This plate slides across a press and carries a lifting column on its front.

Datum: on the front face, midway between the guide blocks behind; (y, z) in mm.

- Behind: four guide blocks at (±240, ±150), M10 on 60 squares.
- In front: four blocks, 70 wide, at y ±62, z −75 and 140, and rail clamps at z 32.5; M8 on 50 squares. One row locates; the other needs 0.5 mm of adjustment.
- Gearbox in front: (−205, −42); spigot 110; M10, 160 high by 80; 3 mm upright slide. Oiler behind: M8, (−130, −42).
- Bracket: M10 at y −157.5, z 92, 140, 188; 8 mm pins at z 116, 164. Cylinder cheek: M10 at y 177.5, z −81, 54, 189.
- Lift stop: (0, −46); two M10, 36 apart upright; 12 mm pin.
- Side edge toward the middle of the press, which may be either: 50 mm buffer, M10, z −150, tip at y ±370; 14 kN. The other edge, at y ±320, runs onto a fixed buffer at z −75.
- Below, at z −205: M8 at y −188, −152. Earth: M6, (−140, −180).
- 12 a year.

Guide blocks are screwed straight to both sides. The back is ground to seat its blocks, and the front to seat the gearbox, bracket and cheek. The column's blocks sit on the floor of a recess, which is milled parallel to the ground back. The plate is 40 mm thick. That leaves room for counterbores from either face and for the buffers' M10 threads in the edges.

The width follows from the buffers: tips at 370 mm less 50 mm of buffer give edges at ±320. Both edges are tapped, so one plate serves either side of the press.

The column's blocks lie in a recess 3 mm deep that runs the full height. Its wall at y = −97 locates one row. The opposite wall stands 0.5 mm clear, so the second row can be set to the column's own rails before it is tightened.

The gearbox seat is a slot, 110 mm wide and 113 high, for setting the pinion's mesh. Two M10 threads near one edge take lifting eyes.

The blank is sawn from S355 plate; milling, grinding, drilling, reaming and tapping give the rest.

CAD program (CadQuery, mm):

```python
"""Middle carriage plate. The origin is the brief's datum. The plate's front face is at x = 0 and looks LEFT; FRONT and BACK are its side edges."""

import math
import cadquery as cq

SIDES = (-1, 1)


def both(*sizes, about=0):
    return sorted(about + side * size for size in sizes for side in SIDES)


def grid(us, vs):
    return [(u, v) for u in us for v in vs]


def row(count, pitch, middle=0):
    return [middle + (k - (count - 1) / 2) * pitch for k in range(count)]


PITCH = {6: 1, 8: 1.25, 10: 1.5}
CLEAR = {8: 9, 10: 11}
COUNTERBORE = {8: 15, 10: 18}
PIN_D = 8
STOP_PIN_D = 12
PIN_SEAT = 14
HEAVY = 25
LEAD_IN = 1
RECESS = 3
CLAMP_RANGE = (-320, 380)  # the plate's travel; positive is toward the middle of the press
LIFT_RANGE = (-220, 80)  # the column's travel
OVERRUN, LIFT_OVERRUN = 10, 2  # from the controller's limits to the buffers
GUIDE_45_HOLES = 60
GUIDE_35_HOLES, GUIDE_35_BLOCK_W = 50, 70
CLAMP_RAIL_Z, CLAMP_BLOCK_Y = 150, 240
MODULE = 3
PINION_TEETH = 32
PINION_R = MODULE * PINION_TEETH / 2
MESH_PLAY = 3  # each gearbox slides in slots toward its rack, and is screwed tight when the backlash is right
FELT_TEETH = 18
FELT_R = MODULE * FELT_TEETH / 2
FELT_AXIS = PINION_R + FELT_R
GEAR_SPIGOT = 110
EAR_SPAN = (160, 80)  # the screws of a straight gearbox stand beside its motor flange
CARRIAGE_T = 40
BRACKET_GAP = 45
BUFFER_L = 50
LUG_L = 100
LUG_SCREWS = both(18)
MID_Y = 760
CLOSING_REACH = CLAMP_RANGE[1] + OVERRUN + BUFFER_L  # the inner buffers of two carriages meet over the middle of their beam
HALF = MID_Y - CLOSING_REACH
PLATE_Z = (-205, 215)
GEAR_Y, GEAR_Z = -205, -42
RAIL_Y = 62
BLOCKS = (-75, 140)
COLUMN_HALF = 100
COLUMN_Z = (-228, 487)
BRACKET_SCREWS = row(3, 48, 140)
CYLINDER_Z = -126
BLOCK_SUNK = 12
BLOCK_FLOAT = 0.5  # between the second row of lift blocks and the wall of their recess
CARRIAGE_BUFFER_Z = -150
TOW_SCREW_Y = (-188, -152)
MID_LUG_Z = COLUMN_Z[0] + LIFT_RANGE[1] + LIFT_OVERRUN + BUFFER_L + LUG_L / 2
CHEEK_Y = 165
CHEEK_SCREWS = (45, 180, 315)
EARTH_MIDDLE = (-140, -180)
BRACKET_Y = -COLUMN_HALF - BRACKET_GAP - HEAVY / 2


def tap(places, size, depth):
    """A blind thread, with the tap drill three pitches deeper."""
    pitch = PITCH[size]
    return places.cboreHole(round(size - pitch, 1), size, depth, depth + math.ceil(3 * pitch))


def counterbore(places, size, depth):
    return places.cboreHole(CLEAR[size], COUNTERBORE[size], depth)


def block_holes(pitch, us, vs):
    return [(u + du, v + dv) for u, v in grid(us, vs) for du, dv in grid(both(pitch / 2), both(pitch / 2))]


# "ZY" looks out of the front face, with points as (z, y); "YZ" looks out of the back face, with points as (y, z)
front = cq.Workplane("ZY")
back = cq.Workplane("YZ", origin=(CARRIAGE_T, 0, 0))
gear = cq.Workplane("ZY", origin=(0, GEAR_Y, GEAR_Z))
lug = cq.Workplane("ZY", origin=(RECESS, 0, MID_LUG_Z))

part = (
    cq.Workplane("XY")
    .box(CARRIAGE_T, 2 * HALF, PLATE_Z[1] - PLATE_Z[0], centered=False)
    .translate((0, -HALF, PLATE_Z[0]))
)

# gearbox: a slot with a lead-in, and its screws
part = part.copyWorkplane(gear).slot2D(GEAR_SPIGOT + MESH_PLAY, GEAR_SPIGOT).cutThruAll()
part = part.faces("<X").edges("%CIRCLE").chamfer(LEAD_IN)
part = part.copyWorkplane(gear).rarray(*EAR_SPAN, 2, 2).hole(10)

part = part.copyWorkplane(back).pushPoints(grid([HALF - 25], both(40))).hole(10)  # for lifting eyes
part = tap(part.copyWorkplane(back).pushPoints([(GEAR_Y + FELT_AXIS, GEAR_Z)]), 8, 14)

clamp_block_screws = block_holes(GUIDE_45_HOLES, both(CLAMP_RAIL_Z), both(CLAMP_BLOCK_Y))
part = counterbore(part.copyWorkplane(front).pushPoints(clamp_block_screws), 10, 14)

# The guide blocks on the rack's side lie against its shoulder; the others are set to the column's rails, and then screwed tight
shoulder = RAIL_Y + GUIDE_35_BLOCK_W / 2
block_recess = (
    cq.Workplane("XY")
    .box(RECESS, 2 * shoulder + BLOCK_FLOAT, COLUMN_Z[1] - COLUMN_Z[0], centered=False)
    .translate((0, -shoulder, COLUMN_Z[0]))
)
part = part.cut(block_recess)

# For the four guide blocks and the two rail clamps midway between them
lift_block_screws = block_holes(GUIDE_35_HOLES, both(RAIL_Y), [*BLOCKS, sum(BLOCKS) / 2])
part = counterbore(part.copyWorkplane(back).pushPoints(lift_block_screws), 8, BLOCK_SUNK)

# Where the gearbox bracket and the cylinder cheek are screwed on from behind
upright_screws = grid([BRACKET_Y], BRACKET_SCREWS) + grid([CHEEK_Y + HEAVY / 2], [CYLINDER_Z + z for z in CHEEK_SCREWS])
part = counterbore(part.copyWorkplane(back).pushPoints(upright_screws), 10, 11)

bracket_pins = [sum(BRACKET_SCREWS[:2]) / 2, sum(BRACKET_SCREWS[-2:]) / 2]
part = part.copyWorkplane(front).pushPoints(grid(bracket_pins, [BRACKET_Y])).cskHole(PIN_D, PIN_D + 2 * LEAD_IN, 90)

# Two threads and a dowel's seat under the stop lug, between the lift rails
part = tap(part.copyWorkplane(lug).pushPoints(grid(LUG_SCREWS, [0])), 10, 20)
pin_seat = (
    cq.Workplane("XY", origin=(RECESS, 0, MID_LUG_Z))
    .polyline([
        (0, 0),
        (0, STOP_PIN_D / 2 + LEAD_IN),
        (LEAD_IN, STOP_PIN_D / 2),
        (PIN_SEAT, STOP_PIN_D / 2),
        (PIN_SEAT + 0.3 * STOP_PIN_D, 0),
    ])
    .close()
    .revolve(360, (0, 0, 0), (1, 0, 0))
)
part = part.cut(pin_seat)

# buffers on the side edges, tow screws below, earth in front
for plane, y in (("XZ", -HALF), ("ZX", HALF)):
    part = tap(part.copyWorkplane(cq.Workplane(plane, origin=(CARRIAGE_T / 2, y, CARRIAGE_BUFFER_Z))), 10, 16)
bottom = cq.Workplane("YX", origin=(CARRIAGE_T / 2, 0, PLATE_Z[0]))
part = tap(part.copyWorkplane(bottom).pushPoints(grid(TOW_SCREW_Y, [0])), 8, 18)
part = tap(part.copyWorkplane(cq.Workplane("ZY", origin=(0, *EARTH_MIDDLE))), 6, 12)

result = part
```
